This is the body of a 53 kg field robot that carries 10 kg and works in mud and wet grass. Datum: middle of the floor's upper face; x across, y along, z up, in mm.

- Four crossbars on the floor, y ±149 and ±254: M6 screws at x 0, ±140, ±187.
- Floor: M5 screws at (±145.5, ±90); M5 threads at (±111.5, ±26).
- Seal carriers sit on the walls' outer faces, x ±200, round axles at y ±201.5, z 51.5. Each needs three M4 threads on a 62 circle, one uppermost. The 30 mm axle collars enter 6 mm high.
- End frames, outer faces y ±298, sides x ±196.7: M4 screws at y ±292, through the walls at z 14.5, 100.5, 186.5 and the floor at x ±115. Their top corners leave 32.5 x 3.5 free.
- Lid seal, soft foam, at z 202.5, 19 wide inward from x ±200.
- Aerial jacks, 6.35 thread, at (±183, -277).
- Bearing bolts with 20 mm washers, x ±174 over the crossbars, go in from above.
- Drive torque 60 N m a side.
- Three a year.

Three hulls a year rule out a tool, and mud rules out needless seams. So floor, walls and top flanges are one 3 mm sheet of 5052, laser-cut and folded four times with a 4 mm inside radius. The ends stay open for the frames, and the length of 596 mm ends flush with them.

The flanges are 32 mm wide, which fits the frames' free corners. Their outer 7 mm round off into the bend, so 12 of the seal's 19 mm lie on flat metal. The flanges would cover the outer bearing bolts, so 21 mm notches let the 20 mm washers and a straight driver through. These reach x ±184.5 and leave the seal only 8.5 mm of flat there: a narrow strip, but an unbroken one.

A 30 mm collar that enters 6 mm high needs a hole of at least 42 mm; I make it 44. Threads are pressed-in nuts, in 5.4 mm holes for M4 and 6.4 mm for M5, because 3 mm of soft sheet holds few turns. The M6 holes at x ±187 end 2.7 mm from the bend, so they are drilled after folding, which would pull them out of round.

The model, in CadQuery:

```python
"""Hull. z = 0 is the floor's underside, 3 mm below the brief's datum. Constants that end in _Z or _TOP count from the ground."""

import math
import cadquery as cq

TYRE_D = 356
WHEELBASE = 403
AXLE_Y, AXLE_Z = WHEELBASE / 2, TYRE_D / 2
CLEAR = {3: 3.4, 4: 4.5, 5: 5.5, 6: 6.6, 8: 9}
CLINCH_HOLE = {3: 4.2, 4: 5.4, 5: 6.4}
SHEET = 2
BLOCK_H = 36.5
BLOCK_BOLTS = 105
BLOCK_X = (54, 174)
CARRIER_PCD = 62
FORK_MIDDLE = 14.5
BODY_W, HULL_T, HULL_TOP, HULL_FLANGE = 400, 3, 329, 32
AXLE_HOLE, BOLT_NOTCH = 44, 21  # the axle goes through the wall with its blocks lifted; a straight driver passes the flange
BODY_L = 600
BAR_H = 15
BAR_END_SCREW_X = 187  # ties the outer bearing to the foot of the wall; the floor is drilled there after folding
BAR_SCREW_X = (-BAR_END_SCREW_X, -140, 0, 140, BAR_END_SCREW_X)
BAR_Y = [y + s * BLOCK_BOLTS / 2 for y in (-AXLE_Y, AXLE_Y) for s in (-1, 1)]
BAR_TOP = AXLE_Z - BLOCK_H
FLOOR_Z = BAR_TOP - BAR_H
HULL_Z = FLOOR_Z - HULL_T
WALL_X, END_Y = BODY_W / 2, BODY_L / 2
FRAME_T = 12
FRAME_R = 4
FRAME_Y = END_Y - SHEET - FRAME_T / 2
SIDE_HOLE = 4.8
SIDE_SCREW_Z = (141, 227, 313)  # the top one keeps clear of the bend
FLOOR_SCREW_X = (-115, 115)
AERIAL_X = 183
AERIAL_Y = -277
SMA_HOLE = 6.5
GUARD_X = 128
GUARD_T = 3
GUARD_SCREW_Y = 90
IDLER_X = GUARD_X + GUARD_T + FORK_MIDDLE
STRAP_SCREW = (111.5, 26)
SIDES = (1, -1)


def grid(dx, dy):
    return [(a * dx / 2, b * dy / 2) for a in SIDES for b in SIDES]


def circle_of(d, count, start=0):
    return [(d / 2 * math.cos(a), d / 2 * math.sin(a)) for a in (math.radians(start + 360 * k / count) for k in range(count))]


FLOOR_SCREWS = [(x, s * FRAME_Y) for s in (-1, 1) for x in FLOOR_SCREW_X]
BAR_SCREWS = [(x, y) for y in BAR_Y for x in BAR_SCREW_X]
GUARD_SCREWS = grid(2 * IDLER_X, 2 * GUARD_SCREW_Y)
STRAP_SCREWS = grid(2 * STRAP_SCREW[0], 2 * STRAP_SCREW[1])
AERIALS = [(s * AERIAL_X, AERIAL_Y) for s in SIDES]


def make_hull():
    high, lip = HULL_TOP - HULL_Z, WALL_X - HULL_FLANGE
    axles = [(s * AXLE_Y, AXLE_Z - HULL_Z) for s in SIDES]

    # folded sheet, open at both ends and between the flanges
    hull = (
        cq.Workplane("XY")
        .box(BODY_W, 2 * (END_Y - SHEET), high, centered=(True, True, False))
        .edges("|Y")
        .fillet(FRAME_R + HULL_T)
        .faces("<Y or >Y")
        .shell(-HULL_T)
    )
    top = cq.Workplane("XY", origin=(0, 0, high))
    hull = hull.cut(top.rect(2 * lip, BODY_L).extrude(-HULL_T))

    # holes in the walls
    hull = hull.cut(
        cq.Workplane("YZ")
        .pushPoints(axles)
        .circle(AXLE_HOLE / 2)
        .pushPoints([(y + dy, z + dz) for y, z in axles for dy, dz in circle_of(CARRIER_PCD, 3, 90)])
        .circle(CLINCH_HOLE[4] / 2)
        .pushPoints([(s * FRAME_Y, z - HULL_Z) for s in SIDES for z in SIDE_SCREW_Z])
        .circle(SIDE_HOLE / 2)
        .extrude(WALL_X, both=True)
    )

    # holes in the floor
    for spots, d in ((FLOOR_SCREWS, CLEAR[4]), (BAR_SCREWS, CLEAR[6]), (GUARD_SCREWS, CLEAR[5]), (STRAP_SCREWS, CLINCH_HOLE[5])):
        hull = hull.cut(cq.Workplane("XY").pushPoints(spots).circle(d / 2).extrude(HULL_T))

    # aerial holes and bolt notches in the flanges
    hull = hull.cut(top.pushPoints(AERIALS).circle(SMA_HOLE / 2).extrude(-HULL_T))
    return hull.cut(
        top.pushPoints([(s * lip, y) for s in SIDES for y in BAR_Y])
        .slot2D(2 * (BLOCK_X[1] - lip) + BOLT_NOTCH, BOLT_NOTCH)
        .extrude(-HULL_T)
    )


result = make_hull()
```
